In a cotton candy machine, a heated cup spins on an upright hollow shaft. This part holds the shaft's two bearings and carries the heating coil. Heights are from the top of the mounting plate.

- Plate: 5 mm thick, hole 46.2 mm, four M5 threads on a 72 mm circle at 45°.
- Bearings: two 6003 (17 x 35 x 10). The shaft's shoulder holds the upper one's top at +85; a retaining ring holds the lower one's underside at -3. The shaft is pressed into the upper one and slides in the lower.
- The coil's carrier stands at +85, with a 26 mm hole round the shaft. Four M4 screws on a 47 mm circle, at 0°, reach 7 mm down.
- Speed 4,000 rpm. If a whole 40 g serving clogs one side of the cup, it pulls sideways with 300 N at +125.
- The coil can reach about 150 °C.
- A bracket's foot begins 46 mm from the axis.
- 200 a year.

Both bearings must share one axis, so I turn the seat as one piece from 6061 bar, which also carries the coil's heat down to the plate.

A 46 mm spigot centres it in the plate's hole. The flange is 84 mm across and 8 thick, which takes the M5 heads beside the column and stays 4 mm clear of the bracket.

The bearing pockets are 10 deep, one from each end, against steps to a 30 mm bore. The lower is 34.98 mm and grips its ring when cold; the upper is 35.00, and its ring slips in between the step and the coil's carrier. The shaft grows down through the lower bearing.

These fits alone don't hold the rings in a hot seat. Across 35 mm, aluminium outgrows bearing steel by 0.0004 mm a degree, so the lower's 0.02 mm of grip is gone at about 70 °C. The clogged cup's pull turns with the shaft, which makes loose outer rings creep round and wear their pockets. So I have both outer rings bonded in with bearing retaining compound rated for 180 °C, which is above the coil's 150. It goes on as a thin film on degreased walls, to keep it out of the balls, and cures before the shaft is pressed in. A worn bearing then needs heat to come out.

The column is 58 mm across. That leaves 11.5 mm of wall round the upper pocket, with the M4 threads near its middle, 9 deep. The clogged cup bends the column with 300 x 117 = 35 N m, only 2 MPa.

The part in build123d (millimetres):

```python
"""Head seat."""

from math import cos, radians, sin
from build123d import *

CUT = Mode.SUBTRACT
CLEAR = {2.5: 2.9, 3: 3.4, 4: 4.5, 5: 5.5, 6: 6.6}  # clearance holes, ISO 273
EDGE = 0.5


def polar(radius, angle, u=0, v=0):
    return u + radius * cos(radians(angle)), v + radius * sin(radians(angle))


def ring(diameter, count, start=0, u=0, v=0):
    return [polar(diameter / 2, start + k * 360 / count, u, v) for k in range(count)]


def steps(start, *lengths, edge=EDGE):
    """A turned contour as (diameter, z) from (diameter, z of its end); the outer corners are chamfered."""
    points, z = [], start
    for k, (d, end) in enumerate(lengths):
        rise = d - lengths[k - 1][0] if k else d
        fall = d - lengths[k + 1][0] if k + 1 < len(lengths) else d
        first, last = (min(abs(edge), (end - z) / 4) * (edge / abs(edge)) * (step * edge > 0 or ends) * (abs(step) > 4 * abs(edge)) for step, ends in ((rise, k == 0), (fall, k + 1 == len(lengths))))
        points += [(d - 2 * first, z), (d, z + abs(first))] if first else [(d, z)]
        points += [(d, end - abs(last)), (d - 2 * last, end)] if last else [(d, end)]
        z = end
    return points


def bores(start, *lengths):
    """A bore's contour, with a lead-in at each mouth."""
    return steps(start, *lengths, edge=-EDGE)


SEAT_SCREWS = ring(72, 4, 45)
FORMER_SCREWS = ring(47, 4)
SEAT_H = 85
# Both bearings' outer rings are bonded into their pockets with retaining compound for 180 C
HEAD_SEAT = (steps(-3, (46, 0), (84, 8), (58, SEAT_H)), bores(-3, (34.98, 7), (30, SEAT_H - 10), (35, SEAT_H)))


def spot(axis, level, u, v):
    """A point at that level along the axis; u and v are the other two coordinates, in the order x, y, z."""
    return {"x": (level, u, v), "y": (u, level, v), "z": (u, v, level)}[axis]


def outline(*corners, radius=0):
    """A polygon; a corner's third number is its own radius."""
    with BuildSketch() as shape:
        area = sum(a[0] * b[1] - b[0] * a[1] for a, b in zip(corners, corners[1:] + corners[:1]))
        Polygon(*[c[:2] for c in (corners if area > 0 else corners[::-1])], align=None)
        for corner in corners:
            if r := (corner[2] if len(corner) > 2 else radius):
                fillet(shape.vertices().sort_by_distance((*corner[:2], 0))[0], r)
    return shape.sketch


def discs(diameter, points=((0, 0),)):
    with BuildSketch() as shape:
        with Locations(*points):
            Circle(diameter / 2)
    return shape.sketch


def prism(sketch, axis, start, end, mode=Mode.ADD):
    """Extrudes a sketch from one level to another along x, y or z."""
    plane = {"x": Plane.YZ.offset(start), "y": Plane.XZ.offset(-start), "z": Plane.XY.offset(start)}[axis]
    extrude(plane * sketch, amount=end - start, dir=spot(axis, 1, 0, 0), mode=mode)


def holes(diameter, points, axis, start, end):
    prism(discs(diameter, points), axis, start, end, CUT)


def turned(contour, mode=Mode.ADD):
    """Revolves a contour of (diameter, z) about z."""
    corners = [(0, contour[0][1]), *[(d / 2, z) for d, z in contour if d], (0, contour[-1][1])]
    revolve(Plane.XZ * outline(*corners), Axis.Z, mode=mode)


def lathe_piece(contours):
    turned(contours[0])
    for hollow in contours[1:]:
        turned(hollow, CUT)


with BuildPart() as seat:
    lathe_piece(HEAD_SEAT)
    holes(CLEAR[5], SEAT_SCREWS, "z", 0, 8)
    holes(4, FORMER_SCREWS, "z", SEAT_H - 9, SEAT_H)

result = seat.part
```
